Main housing of a 100 W servo motor: it mounts the motor, holds stator and front bearing, and sheds their heat. Datum: mounting face z = 0, z to the rear.

- Mounting: 60 mm square, 50 mm h7 pilot 3 mm high, four 5.5 mm holes on a 70 mm circle; 8.5 mm screw heads sit behind the flange.
- Steel stator 54.09 ± 0.04 mm across, z = 8.5 to 25.5. Its end turns and their insulation reach forward to z = 3.8, between 15.3 and 25.8 mm radius.
- 608 bearing (22 x 7), front face at z = -0.5, kept by a DIN 472 ring; rotor air gap 0.5 mm.
- Rear bracket at z = 36: 53.95 mm spigot 2.2 mm long, 1 mm O-ring, four M2.5 screws at (±15, ±26).
- On top at z = 30: a 7 mm lead with a 9.8 mm ferrule flange, and two M2.5 screws 7.5 mm either side.
- Peak torque 0.96 N m, up to 100 degrees C, oil mist.
- 2,000 a year, within the 60 mm square.

Most of a solid bar would become chips here, so the frame is die-cast in A380, and its seats, pilot and end faces are turned. The die parts at the back of the flange. The outside draws in by 1 degree toward the rear and the core has 2 degrees.

Outside, the body is a barrel with four flat crests. The crests give metal for the bracket's screws, which lie beyond the barrel, and a flat for the lead's outlet. The hollows between them clear the flange screws' heads.

The stator bore is 54 mm, so the stack is shrunk in by 0.09 mm. Aluminium outgrows steel by about 0.04 mm at 100 degrees C, which leaves nominally 0.05 mm of grip. Grip alone fails at the limits: a bore 0.015 mm over (JS7) and sheets 0.04 mm under leave 0.035 mm when cold, and at 100 degrees C the stack would be about 0.005 mm loose and could turn. So the stack is bonded as well: its degreased rim gets a thin coat of heat-resistant anaerobic retaining compound just before it goes into the hot frame. Over the stack's 17 mm, 0.96 N m shears the bond by only 0.012 N/mm2, and holding the 0.005 mm closed pulls on it by less than 1 N/mm2; such a compound bears several N/mm2 at 100 degrees C. Between the crests the wall over the bore is at least 2.4 mm, and 1.6 mm at the O-ring's recess.

The bearing sits in a 22.01 mm seat against an 18 mm shoulder, inside a boss that stands up from the floor within the end turns. A ring pocket in the pilot keeps the floor near 3 mm thick. Paint protects the outside.

The model, in build123d:

```python
"""Motor frame, with z = 0 on its mounting face.

Names that end in _Y are stations along the drive, where the mounting face is at 100.
"""

from math import cos, hypot, radians, sin, tan
from build123d import *

SQUARE = 60
BOLT_CIRCLE, BOLT_HOLE = 70, 5.5
PILOT_D = 50
EDGE_BREAK = 0.3
PILOT_OD = PILOT_D - 0.02  # h7
SEAT_PLAY = 0.01  # an H6 seat is so much over an outer ring that shoulder and retaining ring locate
PITCH = {2: 0.4, 2.5: 0.45, 3: 0.5, 4: 0.7, 5: 0.8}
CORD_ROOM = 0.8
CORD_GROOVE = 1.3
ROTOR_BEARING = (8, 22, 7)  # 608-2RS
MOTOR_CLIP = (22, 23, 1, 2.5, 4.2)  # DIN 472
CLIP_PLAY = 0.1
MOTOR_Y = 100
BRACKET_Y = 136
MOTOR_FLANGE_T, MOTOR_FLANGE_R, MOTOR_PILOT_H = 6, 5.5, 3
MOTOR_CREST, CREST_R, CREST_ROOT_R, MOTOR_DRAFT = 38, 2, 1.5, 1
CORE_DRAFT, POCKET_DRAFT, CAST_R, STOCK = 2, 6, 1, 0.5
FRAME_FLOOR_Y, FRAME_BOSS_D, FRAME_BOSS_Y, WINDING_ROOM_D = 102.5, 28, 107.7, 52
ROTOR_FRONT_BEARING_Y = 99.5
ROTOR_SHOULDER_BORE = 18
PILOT_POCKET = (30, 44, 2.5)  # inside, outside, depth
BRACKET_SCREW_CIRCLE = 60
BRACKET_SCREW_ANGLE = 60
FRAME_THREAD = 7.5
STATOR_D = 54  # JS7; the stack is shrunk in and bonded with retaining compound, as the grip alone can go at 100 degrees C
STATOR_Y = 108.5
YOKE_R = 24
POWER_OUTLET_Y = 130
POWER_LEAD_D = 7
OUTLET_SCREW_X = 7.5
LEAD_HOLE_PLAY = 0.2
FERRULE_D = 9.8
FERRULE_T = 0.4


def polar(r, angle):
    return r * cos(radians(angle)), r * sin(radians(angle))


def four(circle, angle):
    """Four places on a circle, mirrored about both axes."""
    return [polar(circle / 2, a) for a in (angle, 180 - angle, 180 + angle, -angle)]


CORNERS = four(BOLT_CIRCLE, 45)
BRACKET_SCREWS = four(BRACKET_SCREW_CIRCLE, BRACKET_SCREW_ANGLE)
OUTLET_SCREWS = [(-OUTLET_SCREW_X, 0), (OUTLET_SCREW_X, 0)]


def half_section(points):
    """A closed outline of (diameter, z) points, to revolve about z."""
    with BuildSketch(Plane.XZ) as section:
        with BuildLine():
            Polyline(*[(d / 2, z) for d, z in points], close=True)
        make_face()
    return section.sketch


def solid_of(contour):
    """The half section between a contour and the axis."""
    return half_section([(0, contour[0][1]), *contour, (0, contour[-1][1])])


def circles(places, d, plane=Plane.XY):
    with BuildSketch(plane) as sketch:
        with Locations(*places):
            Circle(d / 2)
    return sketch.sketch


def level(z):
    return Plane.XY.offset(z)


def top_plane(height, z=0):
    """A plane on top of a piece: its x is the piece's, its normal points up."""
    return Plane((0, height, z), x_dir=(1, 0, 0), z_dir=(0, 1, 0))


def tapped_blind(d, depth):
    """A blind thread with its tap drill and point, from z = 0 down."""
    drill, floor = d - PITCH[d], depth + 3 * PITCH[d]
    with BuildPart() as hole:
        revolve(half_section([(0, 0), (d, 0), (d, -depth), (drill, -depth), (drill, -floor), (0, -floor - drill / 2 / tan(radians(70)))]), Axis.Z)
    return hole.part


def motor_inset(y):
    """How far the draft has drawn the motor's sides in at a station."""
    return (y - MOTOR_Y - MOTOR_FLANGE_T) * tan(radians(MOTOR_DRAFT))


def motor_section(y, z=0):
    """The motor's section at a station: a barrel with four flat crests."""
    size, crest = SQUARE - 2 * motor_inset(y), MOTOR_CREST - 2 * motor_inset(y)
    with BuildSketch(level(z)) as outline:
        Circle(size / 2 - EDGE_BREAK / 3)
        RectangleRounded(size, crest, CREST_R)
        RectangleRounded(crest, size, CREST_R)
        fillet([v for v in outline.vertices() if abs(hypot(v.X, v.Y) - size / 2) < EDGE_BREAK], CREST_ROOT_R)
    return outline.sketch


def motor_barrel(y, z, length):
    """A length of the motor's outside from station y on, drafted toward the rear."""
    with BuildPart() as barrel:
        extrude(motor_section(y, z), length)
        draft(barrel.faces().filter_by(Plane.XY, reverse=True), level(z), MOTOR_DRAFT)
    return barrel.part


def drafted_round(d, z0, z1, angle):
    """The half section of a boss or pocket that is d across at z0 and narrows toward z1."""
    return solid_of([(d, z0), (d - 2 * abs(z1 - z0) * tan(radians(angle)), z1)])


def drafted_groove(inside, outside, z0, z1, angle):
    """The half section of a ring pocket that narrows from z0 toward z1, with a rounded floor."""
    lean = abs(z1 - z0) * tan(radians(angle))
    with BuildSketch(Plane.XZ) as section:
        with BuildLine():
            Polyline((inside / 2, z0), (outside / 2, z0), (outside / 2 - lean, z1), (inside / 2 + lean, z1), close=True)
        make_face()
        fillet([v for v in section.vertices() if abs(v.Y - z1) < 0.01], CAST_R)
    return section.sketch


def groove(d, z0, z1, mouth_d=0):
    """The half section of a groove whose floor is d across."""
    return half_section([(mouth_d, z0), (d, z0), (d, z1), (mouth_d, z1)])


FRAME_LENGTH, FRAME_FLOOR = BRACKET_Y - MOTOR_Y, FRAME_FLOOR_Y - MOTOR_Y
FRAME_SEAT = ROTOR_FRONT_BEARING_Y + ROTOR_BEARING[2] - MOTOR_Y
FRAME_SEAT_D = ROTOR_BEARING[1] + SEAT_PLAY
FRAME_FRONT_BORE = [(FRAME_SEAT_D + 2 * EDGE_BREAK, -MOTOR_PILOT_H), (FRAME_SEAT_D, EDGE_BREAK - MOTOR_PILOT_H),
                    (FRAME_SEAT_D, FRAME_SEAT), (ROTOR_SHOULDER_BORE, FRAME_SEAT), (ROTOR_SHOULDER_BORE, FRAME_BOSS_Y - MOTOR_Y)]
FRAME_CLIP_GROOVE = (MOTOR_CLIP[1], ROTOR_FRONT_BEARING_Y - MOTOR_Y - MOTOR_CLIP[2], ROTOR_FRONT_BEARING_Y - MOTOR_Y + CLIP_PLAY)
FRAME_PILOT = [(PILOT_OD - 2 * EDGE_BREAK, -MOTOR_PILOT_H), (PILOT_OD, EDGE_BREAK - MOTOR_PILOT_H), (PILOT_OD, 0)]
FRAME_SEAL_D = STATOR_D + 2 * CORD_ROOM
FRAME_REAR_BORE = [(FRAME_SEAL_D, FRAME_LENGTH), (FRAME_SEAL_D, FRAME_LENGTH - CORD_GROOVE), (STATOR_D + 2 * EDGE_BREAK, FRAME_LENGTH - CORD_GROOVE),
                   (STATOR_D, FRAME_LENGTH - CORD_GROOVE - EDGE_BREAK), (STATOR_D, STATOR_Y - MOTOR_Y)]
WINDING_ROOM = (WINDING_ROOM_D, STATOR_Y - MOTOR_Y, FRAME_FLOOR + CAST_R)  # keeps the wall 1.6 from the end turns
FRAME_ROOM_D = STATOR_D - 2 * STOCK


def frame_room():
    """The cored room of the frame, round the bearing's boss."""
    mouth, boss_end = FRAME_LENGTH + STOCK, FRAME_BOSS_Y - MOTOR_Y
    floor_d = FRAME_ROOM_D - 2 * (mouth - FRAME_FLOOR) * tan(radians(CORE_DRAFT))
    boss_root_d = FRAME_BOSS_D + 2 * (boss_end - FRAME_FLOOR) * tan(radians(POCKET_DRAFT))
    with BuildSketch(Plane.XZ) as section:
        with BuildLine():
            Polyline((0, mouth), (FRAME_ROOM_D / 2, mouth), (floor_d / 2, FRAME_FLOOR), (boss_root_d / 2, FRAME_FLOOR),
                     (FRAME_BOSS_D / 2, boss_end), (0, boss_end), close=True)
        make_face()
        fillet([v for v in section.vertices() if abs(v.Y - FRAME_FLOOR) < 0.01], CAST_R)
    return section.sketch


def frame_casting():
    """The frame as it leaves the die, parted at the back of its flange."""
    front, inside, outside, depth = -MOTOR_PILOT_H - STOCK, *PILOT_POCKET
    with BuildPart() as casting:
        with BuildSketch(level(MOTOR_FLANGE_T)):
            RectangleRounded(SQUARE, SQUARE, MOTOR_FLANGE_R)
        extrude(amount=-MOTOR_FLANGE_T - STOCK, taper=CORE_DRAFT)
        add(motor_barrel(MOTOR_Y + MOTOR_FLANGE_T, MOTOR_FLANGE_T, FRAME_LENGTH + STOCK - MOTOR_FLANGE_T))
        revolve(drafted_round(PILOT_D + 3 * STOCK, -STOCK, front, POCKET_DRAFT), Axis.Z)
        revolve(frame_room(), Axis.Z, mode=Mode.SUBTRACT)
        revolve(drafted_groove(inside, outside, front, depth - MOTOR_PILOT_H, POCKET_DRAFT), Axis.Z, mode=Mode.SUBTRACT)
        revolve(drafted_round(ROTOR_BEARING[1] - STOCK, front, MOTOR_FLANGE_T, 2 * CORE_DRAFT), Axis.Z, mode=Mode.SUBTRACT)
        revolve(drafted_round(ROTOR_SHOULDER_BORE - STOCK, FRAME_BOSS_Y - MOTOR_Y, MOTOR_FLANGE_T, POCKET_DRAFT), Axis.Z, mode=Mode.SUBTRACT)
    return casting.part


def ferrule_seat(y):
    return SQUARE / 2 - motor_inset(y) - FERRULE_T


def outlet_holes(lead_d, y, z):
    """The hole for a lead at station y, the seat of its ferrule and the two threads beside it, through the top wall."""
    with BuildPart() as holes:
        extrude(circles([(0, 0)], lead_d + LEAD_HOLE_PLAY, top_plane(SQUARE / 2, z)), -SQUARE / 8)
        extrude(circles([(0, 0)], FERRULE_D + LEAD_HOLE_PLAY, top_plane(ferrule_seat(y), z)), 2 * FERRULE_T)
        extrude(circles(OUTLET_SCREWS, 2.5, top_plane(SQUARE / 2, z)), -SQUARE / 8)
    return holes.part


with BuildPart() as frame:
    add(frame_casting())
    revolve(half_section([(0, -MOTOR_PILOT_H), *FRAME_PILOT, (2 * SQUARE, 0), (2 * SQUARE, FRAME_LENGTH), (0, FRAME_LENGTH)]), Axis.Z, mode=Mode.INTERSECT)
    for bore in (FRAME_FRONT_BORE, FRAME_REAR_BORE):
        revolve(solid_of(bore), Axis.Z, mode=Mode.SUBTRACT)
    revolve(groove(*FRAME_CLIP_GROOVE), Axis.Z, mode=Mode.SUBTRACT)
    revolve(groove(*WINDING_ROOM, 2 * YOKE_R), Axis.Z, mode=Mode.SUBTRACT)
    extrude(circles(CORNERS, BOLT_HOLE), MOTOR_FLANGE_T, mode=Mode.SUBTRACT)
    with Locations(*[(x, y, FRAME_LENGTH) for x, y in BRACKET_SCREWS]):
        add(tapped_blind(2.5, FRAME_THREAD), mode=Mode.SUBTRACT)
    add(outlet_holes(POWER_LEAD_D, POWER_OUTLET_Y, POWER_OUTLET_Y - MOTOR_Y), mode=Mode.SUBTRACT)

result = frame.part
```
